- Link between a welding robot's shoulder and elbow, whose parallel axes are 840 mm apart. 40 a year.
- Both reducers bolt to the same side. Shoulder: 160 mm output, 4 mm spigot, twelve M10 on 126 mm. Elbow: 118 mm output, 4 mm spigot, twelve M8 on 92 mm, on a face 8 mm further out.
- Caps of 90 mm and 52 mm close the reducers' grease rooms behind these faces.
- Peak shoulder torque 3,060 N·m. In an overrun, stop cups push with 38 kN at 140 mm radius, 13° either side of a line 15° behind the link.
- The elbow's stop meets an M12 screw at 102 mm radius, 5° forward of the line back to the shoulder.
- A 16 mm harness, earthed to the link, runs from joint to joint; a 24 mm bundle follows outside in two M6 clamps.
- The link leans forward over work; spatter and dust.

The link needs bending stiffness and a protected way for the harness, so it is a hollow box, sand-cast in iron round one core with 7 mm walls. Midway it is roughly 190 × 90 mm with a rounded outer side, a section modulus of about 145,000 mm³. The shoulder's peak gives 3,060,000 / 145,000 = 21 MPa, and the overrun's 5,300 N·m gives 37 MPa, both low for cast iron.

The box bows about 90 mm to the rear, which lifts its underside off the work when it leans forward.

Three 46 mm holes in the inner face support the core in the mould. The harness then uses the outer two. They lie near the middle of the width, where bending stress is least.

A cast lug, ribbed to the shoulder flange, meets the stop cups. Both joint faces look the same way and are milled in one set-up, which keeps the axes parallel. The pads for the clamps and the earth lead are cast without chills, which would turn the iron there white and too hard to tap; grey iron sets sound enough in pads this small.

CAD program (CadQuery, mm):

```python
"""Upper arm: z runs along it from the shoulder's axis, x points forward, and y points out of the joint faces. The shoulder reducer's output face is at y = -116."""

import math
import cadquery as cq

WAYS = {"+X": ((0, 1, 0), (1, 0, 0)), "-X": ((0, -1, 0), (-1, 0, 0)), "+Y": ((-1, 0, 0), (0, 1, 0)), "-Y": ((1, 0, 0), (0, -1, 0))}
PITCH = {2.5: 0.45, 3: 0.5, 4: 0.7, 5: 0.8, 6: 1, 8: 1.25, 10: 1.5, 12: 1.75, 14: 2, 16: 2, 20: 2.5, 22: 1, 25: 1}  # coarse to M20, and fine above
TAP_DRILL = {2.5: 2.05, 3: 2.5, 4: 3.3, 5: 4.2, 6: 5, 8: 6.8, 10: 8.5, 12: 10.2, 14: 12, 16: 14, 20: 17.5, 22: 21}
LEAD_IN = 0.5
DRAFT = 1.5
STOCK = 3  # on the machined faces of castings


class Holes:
    """Round holes or seats that open toward way at the points."""

    def __init__(self, way, points, d, depth, thread=0, lead=0):
        self.way = way
        self.points = points
        self.d = d
        self.depth = depth
        self.thread = thread  # length of the thread
        self.lead = lead  # chamfer or countersink at the mouth


class Reducer:
    """A two-stage cycloidal reducer: its output face is z = 0."""

    def __init__(self, output, output_circle, output_count):
        self.output = output
        self.output_circle = output_circle
        self.output_count = output_count


def facing(way, at=(0, 0, 0)):
    """way: an axis by name."""
    return cq.Plane(at, *WAYS[way])


def bolt_circle(way, centre, d, count):
    turns = [math.radians(360 * k / count) for k in range(count)]
    return [facing(way, centre).toWorldCoords((d / 2 * math.cos(t), d / 2 * math.sin(t), 0)) for t in turns]


def polar(radius, degrees):
    return radius * math.cos(math.radians(degrees)), radius * math.sin(math.radians(degrees))


def tapped(way, points, size, length, through=False):
    return Holes(way, points, size, length if through else length + math.ceil(2.5 * PITCH[size]), thread=length)


def seat(way, at, d, depth):
    return Holes(way, [cq.Vector(at)], d, depth, lead=LEAD_IN)


def channel(way, at, size, depth):
    """A long grease way, with a thread for its plug at the mouth."""
    return Holes(way, [cq.Vector(at)], size, depth, thread=size + 4)


def zero_hole(way, at):
    """One lies on each side of a joint. At the joint's zero the two are in line, and take the pins of the mastering gauge."""
    return Holes(way, [cq.Vector(at)], 4, 7)


UPPER_ARM_L = 840
J2_RANGE = (-100, 160)  # from upright
J3_RANGE = (-235, 85)  # against the upper arm, up to where the forearm nears the shoulder; with J2, the forearm turns through more than 460 degrees against the floor
STOP_SCREW = 12
STOP_THREAD = 23
STOP_BOSS = 44
J2_STOP_R = 140
J3_STOP_R = 102
J2_STOP_ANGLE, J3_STOP_ANGLE, J2_OVERRUN = 195, 70, 2  # on the turret and the elbow, from straight up toward the front
CUP_D = 24
CUP_ANGLE = 22
CUP_MOUTH = 30
CUP_REACH = CUP_ANGLE + math.degrees(math.atan2(CUP_MOUTH, J2_STOP_R - CUP_D / 2))
ARM_LUG_ANGLE = J2_STOP_ANGLE - 180 - sum(J2_RANGE) / 2
ARM_LUG_HALF = 180 - (J2_RANGE[1] - J2_RANGE[0]) / 2 - J2_OVERRUN - CUP_REACH


def round_joint(x, y, z, radius, angle):
    up, ahead = polar(radius, angle)
    return cq.Vector(x + ahead, y, z + up)


J2_REDUCER = Reducer(160, 126, 12)
J3_REDUCER = Reducer(118, 92, 12)
PILOT_DEPTH = 4  # of a reducer's output in its link
WIDE_PLAY = 0.15
EARTH_BOSS, EARTH_RISE = 22, 2
J2_OUTPUT_Y = -116
ARM_PARTING, ARM_WALL, ARM_SECTION = -152, 7, (6, 2.3)
SHOULDER_R, HEAD_R = 128, 88
ARM_ROWS = [(s, x0, x1, outer, inner, ARM_SECTION, ARM_PARTING) for s, x0, x1, outer, inner in [
    (-SHOULDER_R, -SHOULDER_R, SHOULDER_R, -218, -124), (30, -132, 124, -222, -124), (95, -144, 103, -225, -126), (170, -160, 64, -228, -128),
    (270, -177, 30, -231, -128), (380, -185, 10, -233, -128), (470, -184, 3, -233, -128), (590, -174, 12, -230, -128),
    (700, -151, 38, -224, -128), (780, -122, 68, -219, -126), (825, -96, 86, -216, -124), (UPPER_ARM_L + HEAD_R, -HEAD_R, HEAD_R, -211, -124)]]
ARM_FACET = [(-196, -140), (-223, 420), (-192, 940)]  # y, z: the arc of the flat band along the outer side
ARM_FLUTE, FLUTE_R, FLUTE_Y = [(-25, 60), (-88, 400), (-35, 740)], 50, -210  # x, z: the arc of the hollow along that band; its radius and its floor
SHOULDER_BOSS, HEAD_BOSS, ARM_FLANGE_Y = 240, 168, -146
J3_OUTPUT_Y = -108
SHOULDER_Y, HEAD_Y = J2_OUTPUT_Y + PILOT_DEPTH, J3_OUTPUT_Y + PILOT_DEPTH
CORE_HOLES, CORE_HOLE_D = [(-50, 175), (-88, 430), (-45, 705)], 46  # x, z on the inner face
ARM_INNER_FACE = -128
SHOULDER_HOLE = 80
HEAD_HOLE = 44
END_CAPS, END_CAP_Y = {"J2": (90, 10), "J3": (52, 8)}, -143  # shut the reducers' grease rooms behind their outputs
ARM_CLAMPS, CLAMP_BOSS, CLAMP_Y = [(-92, 55), (-98, 700)], 34, -216
ARM_LUG, ARM_LUG_Y = (126, 155), -99  # radii and face of the lug that meets the cups
SHOULDER_PILOT = seat("+Y", (0, SHOULDER_Y, 0), J2_REDUCER.output + WIDE_PLAY, PILOT_DEPTH)
SHOULDER_HOLES = tapped("+Y", bolt_circle("+Y", (0, J2_OUTPUT_Y, 0), J2_REDUCER.output_circle, J2_REDUCER.output_count), 10, 19)
HEAD_PILOT = seat("+Y", (0, HEAD_Y, UPPER_ARM_L), J3_REDUCER.output + WIDE_PLAY, PILOT_DEPTH)
HEAD_HOLES = tapped("+Y", bolt_circle("+Y", (0, J3_OUTPUT_Y, UPPER_ARM_L), J3_REDUCER.output_circle, J3_REDUCER.output_count), 8, 18)
ARM_CLAMP_HOLES = tapped("-Y", [cq.Vector(x, CLAMP_Y, z) for x, z in ARM_CLAMPS], 6, 13)
CAP_SEATS = [seat("+Y", (0, face, z), d, face - END_CAP_Y) for face, z, (d, _) in zip((J2_OUTPUT_Y, J3_OUTPUT_Y), (0, UPPER_ARM_L), END_CAPS.values())]
J2_DRAIN = channel("+X", (SHOULDER_BOSS / 2, J2_OUTPUT_Y - 8, -16), 10, 80)
J3_DRAIN = channel("+X", (HEAD_BOSS / 2, J3_OUTPUT_Y - 8, UPPER_ARM_L - 12), 6, 62)
ARM_STOP_HOLE = tapped("+Y", [round_joint(0, HEAD_Y, UPPER_ARM_L, J3_STOP_R, J3_STOP_ANGLE + sum(J3_RANGE) / 2 + 180)], STOP_SCREW, STOP_THREAD)
ARM_EARTH_HOLE = tapped("+Y", [cq.Vector(-110, ARM_INNER_FACE + 2 * EARTH_RISE, 250)], 6, 2 * EARTH_RISE + ARM_WALL + 1, through=True)  # in a spot-faced boss that stays bare
ARM_ZEROS = zero_hole("+X", (SHOULDER_BOSS / 2, SHOULDER_Y - 6, 0)), zero_hole("-X", (-HEAD_BOSS / 2, HEAD_Y - 10, UPPER_ARM_L))
ARM_PADS = [(ARM_STOP_HOLE.points[0], STOP_BOSS), (ARM_EARTH_HOLE.points[0], EARTH_BOSS + 4)]


def drill(body, *patterns):
    """Cuts hole patterns into the body."""
    for h in patterns:
        mouths = cq.Workplane(facing(h.way, h.points[0])).newObject(h.points)
        steps = [(h.d, h.thread), (TAP_DRILL[h.d], h.depth)] if 0 < h.thread < h.depth else [(h.d, h.depth)]
        for d, depth in steps:
            body = body.cut(mouths.circle(d / 2).extrude(-depth, combine=False))
        if h.lead:
            cone = cq.Solid.makeCone(h.d / 2, h.d / 2 + h.lead, h.lead, cq.Vector(0, 0, -h.lead))
            body = body.cut(mouths.eachpoint(lambda loc: cone.moved(loc), True))
    return body


def boss(way, at, d, height, draft=0):
    plane = facing(way, at)
    if draft:
        cone = cq.Solid.makeCone(d / 2, d / 2 - height * math.tan(math.radians(draft)), height)
        return cq.Workplane(obj=cone.moved(cq.Location(plane)))
    return cq.Workplane(plane).circle(d / 2).extrude(height)


def cross_section(x, y0, y1, z0, z1, n, mid, slope):
    """The outline across X at x: y0 to y1 wide at height mid, z0 to z1 high; n says how full it is above and below. Both halves lean in from mid by slope."""
    y, half, edges = (y0 + y1) / 2, (y1 - y0) / 2, []
    for high, power in zip((z1 - mid, z0 - mid), n):
        lean = min(slope * abs(high), 0.6 * half)
        turns = [k * math.pi / 400 for k in range(401)]
        rise = [abs(math.sin(t)) ** (2 / power) if 0 < k < 400 else 0 for k, t in enumerate(turns)]
        fine = [cq.Vector(x, y + (half - lean * r) * math.copysign(abs(math.cos(t)) ** (2 / power), math.cos(t)), mid + high * r) for t, r in zip(turns, rise)]
        run = [0]
        for a, b in zip(fine, fine[1:]):
            run.append(run[-1] + (b - a).Length)
        points = [fine[0]]
        for k in range(1, 12):
            s = run[-1] * k / 12
            i = max(j for j, length in enumerate(run) if length <= s)
            points.append(fine[i] + (fine[i + 1] - fine[i]) * ((s - run[i]) / (run[i + 1] - run[i])))
        points.append(fine[-1])
        ways = [cq.Vector(0, -lean, way * high).normalized() * (run[-1] / 12) for way in (1, -1)]
        edges.append(cq.Edge.makeSpline(points, tangents=ways, parameters=[float(k) for k in range(13)], scale=False))
    return cq.Wire.assembleEdges(edges)


def barrel_end(row, depth):
    """Rows that close an end as a barrel about Z, which narrows at its tip for draft."""
    x, y0, y1, z0, z1, n, mid = row
    y, rows = (y0 + y1) / 2, []
    for f in (0.12, 0.2, 0.3, 0.4, 0.5, 0.6, 0.7, 0.8, 0.87, 0.93, 0.97, 0.99, 1):
        high = 1 - (1 - f) ** 4 * 1.3
        rows.append((x + depth * (1 - math.sqrt(1 - f * f)), y + (y0 - y) * f, y + (y1 - y) * f, mid + (z0 - mid) * high, mid + (z1 - mid) * high, n, mid))
    return rows


def even(rows):
    """Rows at even steps, on curves that pass through the given ones and never overshoot them."""
    flat = [(*r[:5], *(r[5] if isinstance(r[5], tuple) else (r[5], r[5])), r[6]) for r in rows]
    steps = [math.hypot(b[0] - a[0], max(abs(v - u) for u, v in zip(a[1:5], b[1:5]))) for a, b in zip(flat, flat[1:])]
    rates = [[(v - u) / h for u, v in zip(a, b)] for a, b, h in zip(flat, flat[1:], steps)]
    slopes = [rates[0], *([2 * p * q / (p + q) if p * q > 0 else 0 for p, q in zip(a, b)] for a, b in zip(rates, rates[1:])), rates[-1]]
    out, count = [], min(max(round(sum(steps) / 15), 20), 48)
    for i in range(count):
        s, k = i * sum(steps) / (count - 1), 0
        while k < len(steps) - 1 and s > steps[k]:
            s, k = s - steps[k], k + 1
        t, h = s / steps[k], steps[k]
        r = [(1 + 2 * t) * (1 - t) ** 2 * a + t * (1 - t) ** 2 * h * p + t * t * (3 - 2 * t) * b + t * t * (t - 1) * h * q for a, b, p, q in zip(flat[k], flat[k + 1], slopes[k], slopes[k + 1])]
        out.append((*r[:5], (r[5], r[6]), r[7]))
    return out


def sculpted(rows, at, wall=0, ends=(0, 0)):
    """A smooth solid along the plane's X through rows (x, y0, y1, z0, z1, n, mid), with barrel ends of those radii; with wall, the room inside it."""
    if wall:
        slope = lambda k, i: (rows[min(k + 1, len(rows) - 1)][i] - rows[max(k - 1, 0)][i]) / (rows[min(k + 1, len(rows) - 1)][0] - rows[max(k - 1, 0)][0])
        rows = [(r[0], *(r[i] + wall * math.hypot(1, slope(k, i)) * (1 if i % 2 else -1) for i in range(1, 5)), *r[5:]) for k, r in enumerate(rows)]
    for way, radius in zip((1, -1), ends):
        first, *rest = rows[::way]
        if radius:
            rows = (barrel_end((first[0] + way * wall, *first[1:]), way * (radius - wall)) + rest)[::way]
    rows = even(rows)
    near = [(rows[max(k - 1, 0)], rows[min(k + 1, len(rows) - 1)]) for k in range(len(rows))]
    steep = [min(math.hypot(1, max(abs(b[1] - a[1]), abs(b[2] - a[2])) / (b[0] - a[0])), 4) for a, b in near]
    sections = [cross_section(*r, math.tan(math.radians(DRAFT)) * s).moved(cq.Location(at)) for r, s in zip(rows, steep)]
    return cq.Workplane(obj=cq.Solid.makeLoft(sections))


UPRIGHT = cq.Plane((0, 0, 0), (0, 0, 1), (0, 1, 0))  # rows run up z, are x wide and y thick


def shape_outer_side(body, inset):
    """Cuts the flat band, and the hollow that runs out in it toward both joints."""
    start, middle, end = [(y + inset, z) for y, z in ARM_FACET]
    outside = (
        cq.Workplane("YZ")
        .moveTo(*start)
        .threePointArc(middle, end)
        .lineTo(-300, end[1])
        .lineTo(-300, start[1])
        .close()
        .extrude(300, both=True)
    )
    flute = cq.Edge.makeThreePointArc(*(cq.Vector(x, FLUTE_Y - FLUTE_R, z) for x, z in ARM_FLUTE))
    hollow = cq.Solid.makeTorus(flute.radius(), FLUTE_R + inset).moved(cq.Location(facing("+Y", flute.arcCenter())))
    return body.cut(outside).cut(cq.Workplane(obj=hollow))


def arm_lug(y, inner, outer, height, taper=0):
    corners = [polar(radius, ARM_LUG_ANGLE + side * ARM_LUG_HALF) for radius, side in ((inner, -1), (outer, -1), (outer, 1), (inner, 1))]
    outline = cq.Sketch().polygon([*corners, corners[0]]).vertices().fillet(3)
    return cq.Workplane("ZX", origin=(0, y, 0)).placeSketch(outline).extrude(height, taper=taper)


def upper_arm_blank():
    blank = shape_outer_side(sculpted(ARM_ROWS, UPRIGHT, ends=(SHOULDER_R, HEAD_R)), 0)
    for z, d, face in ((0, SHOULDER_BOSS, SHOULDER_Y), (UPPER_ARM_L, HEAD_BOSS, HEAD_Y)):
        blank = blank.union(boss("+Y", (0, ARM_FLANGE_Y, z), d, face + STOCK - ARM_FLANGE_Y, DRAFT))
    for x, z in ARM_CLAMPS:
        blank = blank.union(boss("-Y", (x, ARM_PARTING - 20, z), CLAMP_BOSS + 6, ARM_PARTING - 20 - CLAMP_Y + STOCK, 4))
    for at, d in ARM_PADS:
        blank = blank.union(boss("+Y", (at.x, ARM_FLANGE_Y + 1, at.z), d, at.y + STOCK - ARM_FLANGE_Y - 1.5, 3))
    blank = blank.union(arm_lug(ARM_INNER_FACE - 4, *ARM_LUG, ARM_LUG_Y - ARM_INNER_FACE + 4, DRAFT))
    return blank.union(arm_lug(ARM_INNER_FACE - 4, SHOULDER_BOSS / 2 - 8, ARM_LUG[0] + 8, SHOULDER_Y - ARM_INNER_FACE + 3, 2 * DRAFT))


def upper_arm_core():
    core = shape_outer_side(sculpted(ARM_ROWS, UPRIGHT, ARM_WALL, (SHOULDER_R, HEAD_R)), ARM_WALL)
    for z, d in ((0, J2_REDUCER.output), (UPPER_ARM_L, J3_REDUCER.output)):
        core = core.cut(boss("+Y", (0, ARM_FLANGE_Y, z), d, 30, -20))
    for x, z in ARM_CLAMPS:
        core = core.cut(boss("+Y", (x, CLAMP_Y, z), CLAMP_BOSS, 26, 10))
    stop = ARM_STOP_HOLE.points[0]
    core = core.cut(boss("+Y", (stop.x, ARM_FLANGE_Y + 2, stop.z), STOP_BOSS - 14, 24, -15))
    core = core.cut(arm_lug(ARM_FLANGE_Y + 4, J2_REDUCER.output / 2, ARM_LUG[1] - 4, 20))  # a rib from the lug to the flange
    core = core.cut(boss("+X", J2_DRAIN.points[0] - cq.Vector(50, 0, 0), 24, 60))
    for x, z, d in [(0, 0, SHOULDER_HOLE), *((x, z, CORE_HOLE_D) for x, z in CORE_HOLES), (0, UPPER_ARM_L, HEAD_HOLE)]:
        core = core.union(boss("+Y", (x, ARM_PARTING, z), d + 2, 70, 2))
    return core.union(boss("-Y", (0, ARM_PARTING, UPPER_ARM_L), HEAD_HOLE + 2, 70, 2))


arm = upper_arm_blank().cut(upper_arm_core())
for z, d, face in ((0, SHOULDER_BOSS, SHOULDER_Y), (UPPER_ARM_L, HEAD_BOSS, HEAD_Y)):
    arm = arm.cut(boss("+Y", (0, face, z), d + 2, 10))
for at in ARM_CLAMP_HOLES.points:
    arm = arm.cut(boss("-Y", at, CLAMP_BOSS + 6, 10))
for at, d in ARM_PADS:
    arm = arm.cut(boss("+Y", at, d, 10))
arm = drill(arm, SHOULDER_PILOT, SHOULDER_HOLES, HEAD_PILOT, HEAD_HOLES, ARM_CLAMP_HOLES)
arm = drill(arm, *CAP_SEATS, J2_DRAIN, J3_DRAIN, ARM_STOP_HOLE, ARM_EARTH_HOLE, *ARM_ZEROS)

result = arm
```
